- Carries a vertical thruster and a lamp beside an ROV's hull, and leads their 3 mm cables inboard (bend radius 9.3).
- Datum: hull axis; x aft, y starboard, z up.
- Hull flank: radius 63.7 at x 40, 64.5 at x 70; wall 3.2. Holes: 8 mm at x 53 and 81, z -4; 13 mm for cables at x 67, z -4.5. Inside, 4 mm pads back the 8 mm holes; tools reach them only from the open end at x 100.
- Thruster axis: x 54, y 117. The motor's base seats at z 6, a guard at z -24, each with three screws on a 41 mm circle, one outboard; the motor's cable leaves inboard at z 7.5. The propeller's blades, 44.4 mm across, sweep z -12 to -6.
- Lamp: faces forward at y 163, z -3.5, rim at x -11. Body 33 across, 24 deep; flats above and below, 27 apart, on the last 6 mm; 38 mm collar on the first 2; M3 thread centred behind; cable 12 mm inboard.
- Load: 48 N upward at the lamp. Sea water.
- 200 a year.

Two cables must turn several corners between thruster, lamp and hull. Their 5 mm ways cannot be cored in a mould, so arm, barrel and lamp fairing are printed in one from PA12, then filled and painted.

The strut has an elliptical section for low drag. It is thinnest at y = 80, 38 x 14 mm. Lifting by the lamp bends it there with 48 x 83 = 3,980 N mm, about 6 MPa with the ways taken out; printed PA12 bears roughly 45. Where the ways converge, a 5 mm bore joins them, so no thin web is left to print.

A 46 mm bore leaves 0.8 mm round the blades. The screw bosses stop above and below their sweep.

At the hull, two 7.7 mm pegs locate the arm. Screws enter them from inside at 27 degrees, leaning so that the driver comes in by the open end.

Two cheeks in the lamp's socket hold its flats, so tightening the lamp does not twist the cable.

The model, in CadQuery:

```python
"""Starboard front arm. Arm, pod barrel, lamp stalk and lamp fairing in one."""

import math
import cadquery as cq

HULL_R = 65
WALL = 3.2
NOSE_SEAM, BAND_FROM = 14, 100
NOSE_LINE = [(NOSE_SEAM, 62.5), (40, 63.7), (70, 64.5), (BAND_FROM, HULL_R)]
FRONT_ARM = [(58, 39, 100, 29, -4), (64, 44, 93, 21.5, -4), (71, 45, 86, 16, -4), (80, 42, 80, 14, -4), (88, 39.5, 76.5, 14.6, -4), (96, 37, 73, 17, -4)]
LAMP_STALK = [(121, 23, 48, 16, -3.5), (134, 18, 42, 11, -3.5), (144, 14, 36, 10.5, -3.5), (156, 7, 31, 14, -3.5)]
FRONT_BLEND = 2
ARM_ROOM = [(55, 61, 74, 11, -4.5), (67, 59, 71, 10, -4.2), (76, 55, 64.5, 9.2, -4.2)]  # where the leads of pod and lamp lie together
ARM_FORK, ARM_FORK_WAY, ARM_FORK_BORE = (52.8, 84.5, -4.1), 127, (5, 14)  # a bore joins their two ways until the wall between them is thick enough to print: its end, heading, diameter and length
ROOT_PEGS, ROOT_WAY, ROOT_SCREW_L = [(53, -4), (81, -4)], -1, 16  # x, z of the pegs; the way along x in which the screws' tips lean, and their length
ROOT_SCREW, ROOT_SLANT, ROOT_SINK, PEG_D, PEG_PLAY = 3.5, 27, 1.6, 8, 0.3
ROOT_PAD_T = 4
WAY_PLAY = 2  # a cable way is this much wider than its cable
FRONT_POD = (54, 117)
POD_Z = -5
FRONT_POD_WAY = 90
BARREL_LINE = [(-19, 27.3), (-11, 31), (0, 32.5), (11, 30.8)]  # z, radius
BARREL_TOP, POD_END, POD_BORE_R = 11, 19, 23
POD_RIBS, POD_RIB_R, POD_RIB_BLEND = (0.2, 2.6, 3.6, 0.2), 4, 6  # the ribs' height at each row of the barrel, their crest and their blend into it
POD_SCREW_R, POD_BOSS_D = 20.5, 5.6
PRINT_PLAY = 0.2
LAMP = (-11, 163, -3.5)
LAMP_LINE = [(0, 21.8), (-12, 21.2), (-24, 18.9), (-36, 13.5), (-43, 7), (-45, 3.4)]
LAMP_FIN = [(-1, 20), (-7, 26.5), (-12, 26), (-32, 15), (-32, 12), (-1, 17)]  # z, height
CAN_STEP = -2
CAN_BACK = -24
CAN_R = 16.5
LAMP_THREAD = 38
LAMP_LEAD_R = 12
LAMP_GRIP = 7.5
CAN_FLATS, CAN_FLAT_L = 27, 6  # two flats on the can's back key it in the fairing, so that no torque reaches the lead
THREADS = {2: (0.4, 2.4), 2.5: (0.45, 2.9), 3: (0.5, 3.4), 4: (0.7, 4.5), 10: (1, 10.2)}  # pitch, clearance hole
PILOTS = {2.9: (2.3, 3.2), 3.5: (2.7, 3.8)}  # tapping screws: pilot hole, clearance hole
LENGTHWISE = cq.Plane((0, 0, 0), (0, 0, 1), (0, 1, 0))  # sketches of z and radius


def polar(radius, angle):
    return radius * math.cos(math.radians(angle)), radius * math.sin(math.radians(angle))


def turned(curve, plane=LENGTHWISE):
    """A smooth curve, closed by straight lines to the axis and revolved about the plane's own x."""
    return (
        cq.Workplane(plane)
        .moveTo(*curve[0])
        .spline(curve[1:], includeCurrent=True)
        .lineTo(curve[-1][0], 0)
        .lineTo(curve[0][0], 0)
        .close()
        .revolve(360, (0, 0, 0), (1, 0, 0))
    )


def post(plane, d, height):
    """A round post or hole that goes down from its plane."""
    return cq.Workplane(plane).circle(d / 2).extrude(-height)


def strut(rows):
    """A streamlined strut through elliptical sections."""
    return cq.Solid.makeLoft([
        cq.Wire.makeEllipse((tail - nose) / 2, thick / 2, cq.Vector((nose + tail) / 2, y, z), cq.Vector(0, 1, 0), cq.Vector(1, 0, 0))
        for y, nose, tail, thick, z in rows
    ])


def bends(corners, radius):
    """The straight run through the corners, rounded: for each corner its arc's start, middle and end."""
    points, arcs = [cq.Vector(c) for c in corners], []
    for a, b, c in zip(points, points[1:], points[2:]):
        into, out = (b - a).normalized(), (c - b).normalized()
        half = into.getAngle(out) / 2
        reach, inward = radius * math.tan(half), (out - into).normalized()
        arcs.append((b - into * reach, b + inward * (radius * (1 / math.cos(half) - 1)), b + out * reach))
    return arcs


def cable_way(corners, d):
    """The channel that a cable of diameter d needs along its run."""
    edges, last = [], cq.Vector(corners[0])
    for start, middle, end in bends(corners, BEND * d):
        edges += [cq.Edge.makeLine(last, start), cq.Edge.makeThreePointArc(start, middle, end)]
        last = end
    edges.append(cq.Edge.makeLine(last, cq.Vector(corners[-1])))
    heading = cq.Vector(corners[1]) - cq.Vector(corners[0])
    return (
        cq.Workplane(cq.Plane(corners[0], normal=heading))
        .circle((d + WAY_PLAY) / 2)
        .sweep(cq.Wire.assembleEdges(edges), transition="transformed")
    )


POD_PLACE = cq.Location((*FRONT_POD, POD_Z)) * cq.Location((0, 0, 0), (0, 0, 1), -FRONT_POD_WAY)
POD_SCREWS = [polar(POD_SCREW_R, angle) for angle in (60, 180, 300)]
ROOT_SCREW_SEAT = (
    cq.Location((0, 0, -WALL / 2))
    * cq.Location((0, 0, 0), (0, 1, 0), -ROOT_SLANT)
    * cq.Location((0, 0, (WALL / 2 + ROOT_PAD_T - ROOT_SINK) / math.cos(math.radians(ROOT_SLANT))))
)  # on a root pad
BEND = 3.1  # bend radius, in cable diameters
POD_LEAD_D = 3
LAMP_LEAD_D = 3
FRONT_POD_RUN = [(54, 108, 7.5), (54, 98, 7.5), (54, 87, -2.2), (61, 74, -2.2), (69, 58.4, -2.5)]
LAMP_RUN = [(3, 151, -3.5), (25, 151, -3.5), (26.3, 109.5, -5.5), (33.7, 96.7, -6), (47, 86.5, -6), (59.5, 74, -6), (65.3, 58.2, -5.5)]


def nose_body(inset=0):
    """The round hull between nose ring and band; with an inset, the room inside it."""
    return turned([(x, r - inset) for x, r in NOSE_LINE], "XZ")


def root_pads():
    """The places of the arm's two pads on the inside of its shell: own z inboard, own x the way the screw's tip leans."""
    room, pads = nose_body(WALL), []
    skin = room.faces("%REVOLUTION").val()
    for x, z in ROOT_PEGS:
        abeam = cq.Edge.makeLine(cq.Vector(x, 0, z), cq.Vector(x, HULL_R + 10, z)).intersect(room.val())
        at = cq.Vector(x, max(v.Center().y for v in abeam.Vertices()), z)
        out = skin.normalAt(at)
        out = out * math.copysign(1, out.y)
        pads.append(cq.Plane(at, out.cross(cq.Vector(ROOT_WAY, 0, 0)).cross(out), out * -1))
    return pads


def barrel():
    """A pod's barrel with its four ribs, solid; the ribs stand fore, aft and abeam, and fade out toward both ends."""
    sections = []
    for (z, radius), rib in zip(BARREL_LINE, POD_RIBS):
        section = (
            cq.Sketch()
            .circle(radius)
            .parray(radius + rib - POD_RIB_R, 0, 360, 4)
            .circle(POD_RIB_R)
            .reset()
            .clean()
            .vertices()
            .filter(lambda v: math.hypot(v.Center().x, v.Center().y) < radius + 0.01)
            .fillet(POD_RIB_BLEND)
            .reset()
        )
        sections.append(section.faces().val().outerWire().moved(cq.Location((0, 0, z))))
    return cq.Solid.makeLoft(sections)


def barrel_room():
    """What is taken out of a barrel: the water's way and the screws' pilot holes."""
    room = cq.Workplane("XY").circle(POD_BORE_R).extrude(2 * POD_END, both=True)
    notch = (
        cq.Workplane("XY", origin=(POD_BORE_R, 0, 4))
        .box(8, POD_LEAD_D + WAY_PLAY + 1, POD_END, centered=(True, True, False))
    )  # notch for the motor's lead
    room = room.union(notch)
    r = POD_BOSS_D / 2
    for top, height in ((BARREL_TOP + 2, 10), (-11, 10)):  # screw bosses, clear of the blades
        boss = (
            cq.Workplane("XY", origin=(POD_SCREW_R, 0, top))
            .moveTo(0, r)
            .lineTo(3.5, r)
            .lineTo(3.5, -r)
            .lineTo(0, -r)
            .threePointArc((-r, 0), (0, r))
            .close()
            .extrude(-height)
        )
        for angle in (60, 180, 300):
            room = room.cut(boss.rotate((0, 0, 0), (0, 0, 1), angle))
    return room.union(cq.Workplane("XY").pushPoints(POD_SCREWS).circle(0.9).extrude(2 * POD_END, both=True))


def can_socket():
    """A lamp can's room in its fairing: two cheeks with a lead-in fit the can's flats, and a funnel lets the lead bend where it leaves the can."""
    flat, top, way = CAN_FLATS / 2 + PRINT_PLAY, CAN_BACK + CAN_FLAT_L - 0.5, (LAMP_LEAD_D + WAY_PLAY) / 2
    cheek = (
        cq.Workplane("YZ")
        .polyline([(flat, CAN_BACK), (CAN_R + 1, CAN_BACK), (CAN_R + 1, top), (flat + 1, top), (flat, top - 1)])
        .close()
        .extrude(CAN_R, both=True)
    )
    return (
        cq.Workplane("XY")
        .circle(CAN_R + PRINT_PLAY)
        .extrude(CAN_BACK)
        .cut(cheek)
        .cut(cheek.mirror("XZ"))
        .union(cq.Workplane("XY").circle(LAMP_THREAD / 2 + 0.3).extrude(CAN_STEP - 1))
        .union(cq.Workplane(obj=cq.Solid.makeCone(way - 0.5, way + 1, 4, cq.Vector(LAMP_LEAD_R, 0, CAN_BACK - 4), cq.Vector(0, 0, 1))))
    )


lamp = cq.Plane(LAMP, (0, -1, 0), (-1, 0, 0))
lamp_place = cq.Location(lamp)
fairing = turned(LAMP_LINE)
crest = (
    cq.Workplane("XZ", origin=(0, LAMP[1], 0))
    .polyline([(LAMP[0] - z, LAMP[2] + h) for z, h in LAMP_FIN])
    .close()
    .extrude(1.5, both=True)
    .edges("|Y")
    .edges(">>Z[-1] or >>Z[-2]")
    .fillet(4)
)

arm = cq.Workplane(obj=barrel().moved(POD_PLACE))
for rows, low, high in (
    (FRONT_ARM, (30, 78, -16), (80, 100, 5)),
    (LAMP_STALK, (10, 120, -16), (48, 150, 5)),
):  # the box holds the seam between strut and barrel
    arm = (
        arm.union(cq.Workplane(obj=strut(rows)))
        .edges(cq.selectors.BoxSelector(low, high, boundingbox=True))
        .fillet(FRONT_BLEND)
    )
arm = (
    arm.cut(nose_body())
    .union(cq.Workplane(obj=fairing.val().moved(lamp_place)))
    .union(crest)
    .cut(cq.Workplane(obj=barrel_room().val().moved(POD_PLACE)))
    .cut(cq.Workplane(obj=strut(ARM_ROOM)))
    .cut(cable_way(LAMP_RUN[:6], LAMP_LEAD_D))
    .cut(cable_way(FRONT_POD_RUN[:4], POD_LEAD_D))
    .cut(post(cq.Plane(ARM_FORK, normal=(*polar(1, ARM_FORK_WAY), 0)), *ARM_FORK_BORE))
    .cut(cq.Workplane(obj=can_socket().val().moved(lamp_place)))
    .cut(cq.Workplane(lamp).workplane(offset=CAN_BACK).circle(THREADS[3][1] / 2).extrude(-LAMP_GRIP))
    .cut(cq.Workplane(lamp).workplane(offset=CAN_BACK - LAMP_GRIP).circle(3).extrude(-20))
)

# the pegs stop short of the pads; the screws' pilot holes run through them
pads = root_pads()
for (x, z), pad in zip(ROOT_PEGS, pads):
    arm = arm.union(post(cq.Plane((x, pad.origin.y + 0.7, z), normal=(0, -1, 0)), PEG_D - PEG_PLAY, WALL + 0.5))
for pad in pads:
    pilot = post("XY", PILOTS[ROOT_SCREW][0], ROOT_SCREW_L + 1)
    arm = arm.cut(cq.Workplane(obj=pilot.val().moved(cq.Location(pad) * ROOT_SCREW_SEAT)))

result = arm
```
